Needed: a slanting prop that keeps a column stand from rocking forward and back. 300 a year.

Datum: the upper face of a horizontal steel foot plate, directly below the stand's centre line.

- Lower end: on that face, its axis 1,105 mm in front of the centre line.
- Upper end: against the flat, horizontal underside of the stand's steel head plate, 1,185.5 mm above the datum, axis 145 mm in front of the centre line.
- The axis therefore leans 39° from the vertical.
- Load: 6 kN along the axis, push or pull, reversing as the machine on top accelerates.
- Both ends are closed off by the plates they meet, and the whole stand is painted afterwards in an oven.

The prop is long and mostly pushed, so buckling is the case to check. I use S235 rectangular tube, 38.1 x 63.5 with a 3.175 wall, which welds directly to both steel plates.

The axis measures 1,185.5/cos 39° = 1,525.5 mm. Both plates are horizontal, so the two saw cuts are parallel, each 39° off square, and one saw setting does both. The 38.1 side lies in the plane of the lean.

About its weaker axis the tube has a second moment of 131,000 mm⁴. With pinned ends it buckles at π²EI/L² = 117 kN, some twenty times the load. Direct stress at the vent hole is 6,000/561 = 11 MPa.

The plates seal the tube. A 5.5 mm hole in one wall, 80 mm up, lets hot air out during welding and in the paint oven.

The part in CadQuery (millimetres):

```python
"""Brace, drawn upright: z runs along its axis from the origin, where the axis meets the foot plate.
In the stand it leans back by 39 degrees, and its +x side then faces back and down."""

import math
import cadquery as cq

T10 = 9.53
T19 = 19.05
THIN_WALL = 3.175
COLUMN_H = 1176
BRACE_W = 63.5
BRACE_H = 38.1
BRACE_LEAN = 39
BRACE_RISE = T19 + COLUMN_H - T10
BRACE_L = BRACE_RISE / math.cos(math.radians(BRACE_LEAN))
CROSS_R = 6.35


def bar(width, height, radius, length):
    return (
        cq.Workplane("XY", origin=(0, 0, -BRACE_H))
        .rect(width, height)
        .extrude(length)
        .edges("|Z")
        .fillet(radius)
    )


def tube(width, height, wall, radius, length):
    return bar(width, height, radius, length).cut(
        bar(width - 2 * wall, height - 2 * wall, radius - wall, length)
    )


length, slope = BRACE_L, BRACE_H * math.tan(math.radians(BRACE_LEAN))
mitred = (
    cq.Workplane("XZ")
    .polyline([(-BRACE_H, -slope), (BRACE_H, slope), (BRACE_H, length + slope), (-BRACE_H, length - slope)])
    .close()
    .extrude(BRACE_W, both=True)
)
vent = cq.Workplane("YZ", origin=(BRACE_H / 2, 0, 80)).circle(5.5 / 2).extrude(-6)

brace = (
    tube(BRACE_H, BRACE_W, THIN_WALL, CROSS_R, length + 2 * BRACE_H)
    .intersect(mitred)
    .cut(vent)
)

result = brace
```
